A robot's counterweight is a cast iron shell, and this part adds mass in the deepest step of its pocket, where three lie on each other to a height of 95 mm; that makes 900 a year. From the middle one of three M20 studs, which stand in a line 75 mm apart along y, the step's floor has its corners at (29, −231), (29, 133), (−4, 203), (−38, 141), (−47, 30) and (−7, −231), with radii of 16, 40, 16, 60, 200 and 16 mm, and its walls open upward by 1.5°. Grout fills the gap round the parts and needs about 4 mm; they carry nothing but their own weight as the robot moves.

Only mass counts here, so the cheapest dense stock will do: S235 plate, plasma cut, drilled in a jig and painted. Three layers of 31.75 mm plate make 95 mm. Each weighs just under 5 kg and is lifted in by hand.

The outline is the step's floor drawn in by 4 mm all round. That leaves room for grout, clears the casting's small fillet at the floor, and takes up the roughness of a cast wall and a plasma cut, so no edge needs machining. Since the walls open upward, one outline fits all three layers.

The three holes are 22 mm for the M20 studs. At the straight side they leave 29 − 4 − 11 = 14 mm of steel.

The model, in build123d:

```python
"""Small weight plate. Its middle hole lies at (-700, 45), and its y runs against the brief's, which runs as the corners' z does."""

import math
from collections import namedtuple
from build123d import *

PITCH = {3: 0.5, 4: 0.7, 5: 0.8, 6: 1, 8: 1.25, 10: 1.5, 12: 1.75, 16: 2, 20: 2.5}
TAP_DRILL = {3: 2.5, 4: 3.3, 5: 4.2, 6: 5, 8: 6.8, 10: 8.5, 12: 10.2, 16: 14, 20: 17.5}
CLEARANCE = {3: 3.4, 4: 4.5, 5: 5.5, 6: 6.6, 8: 9, 10: 11, 12: 13.5, 16: 17.5, 20: 22}
COUNTERBORE = {5: 10, 6: 11, 8: 15, 10: 18, 12: 20, 16: 26, 20: 33}
DRILL_POINT = math.tan(math.radians(31))  # of a 118 degree drill
Z = Vector(0, 0, 1)


def level(z):
    """The plane at that height, facing up."""
    return Plane.XY.offset(z)


def outline(points, plane=Plane.XY):
    """A face through corners (u, v), or (u, v, radius) where they are rounded."""
    if sum(a[0] * b[1] - a[1] * b[0] for a, b in zip(points, points[1:] + points[:1])) < 0:
        points = points[::-1]
    spots, path = [Vector(*p[:2]) for p in points], []
    for k, point in enumerate(points):
        here = spots[k]
        if len(point) < 3:
            path.append([here])
            continue
        a, b = (spots[k - 1] - here).normalized(), (spots[(k + 1) % len(spots)] - here).normalized()
        half = math.radians(a.get_angle(b)) / 2
        reach = point[2] / math.tan(half)
        path.append([here + a * reach, here + (a + b).normalized() * (point[2] / math.sin(half) - point[2]), here + b * reach])
    edges = []
    for this, following in zip(path, path[1:] + path[:1]):
        if len(this) == 3:
            edges.append(Edge.make_three_point_arc(*this))
        if (following[0] - this[-1]).length > 1e-6:
            edges.append(Edge.make_line(this[-1], following[0]))
    return plane * Face(Wire(edges))


def half_section(profile, plane=Plane.XY):
    """The face that revolves about the plane's normal into a profile (r, z)."""
    return outline(profile, Plane(plane.origin, plane.x_dir, -plane.y_dir))


Holes = namedtuple("Holes", "plane points d depth kind through sink")


def clear(plane, points, screw, depth, sunk=0):
    return Holes(plane, points, CLEARANCE[screw], depth, "plain", True, (COUNTERBORE[screw], sunk) if sunk else None)


def drilled_depth(holes):
    """How deep the drill's full diameter goes."""
    return holes.depth + (1 if holes.through else 2 * PITCH[holes.d] if holes.kind == "tapped" else 1 if holes.kind == "reamed" else 0)


def drills(*sets):
    """The room that sets of holes take."""
    tools = []
    for holes in sets:
        r, (wide, sunk), deep = holes.d / 2, holes.sink or (holes.d, 0), drilled_depth(holes)
        profile = [(0, 1), (wide / 2, 1)] + ([(wide / 2, -sunk), (r, -sunk - (DRILL_POINT * (wide / 2 - r) if holes.kind == "tooling" else 0))] if sunk else [])
        if holes.kind == "tapped" and not holes.through:
            profile += [(r, -holes.depth), (TAP_DRILL[holes.d] / 2, -holes.depth), (TAP_DRILL[holes.d] / 2, -deep), (0, -deep)]
        else:
            profile += [(r, -deep), (0, -deep)]
        tool = Solid.revolve(half_section(profile), 360, Axis.Z)
        tools += [holes.plane.location * Pos(*point) * tool for point in holes.points]
    return tools


WEIGHT_GROUT = 4
WEIGHT_PLATE_T = 31.75
Tier = namedtuple("Tier", "layers corners")  # the layers that it takes, counted from the pocket's floor, and its step's outline (x, z)
SMALL_TIER = Tier(range(0, 3), [(-671, -276, 16), (-671, 88, 40), (-704, 158, 16), (-738, 96, 60), (-747, -15, 200), (-707, -276, 16)])
WEIGHT_STUDS = [(-700, v) for v in (-30, 45, 120)]
WEIGHT_STUD_D = 20
WEIGHT_PLATE_HOLES = clear(level(WEIGHT_PLATE_T), WEIGHT_STUDS, WEIGHT_STUD_D, WEIGHT_PLATE_T)


def weight_plate_face(tier):
    return Face(outline([(x, -z, radius) for x, z, radius in tier.corners]).outer_wire().offset_2d(-WEIGHT_GROUT))


def plate_of(face, thickness, *holes):
    with BuildPart() as plate:
        extrude(face, thickness, dir=Z)
        if holes:
            add(drills(*holes), mode=Mode.SUBTRACT)
    return plate.part


result = plate_of(weight_plate_face(SMALL_TIER), WEIGHT_PLATE_T, WEIGHT_PLATE_HOLES)
```
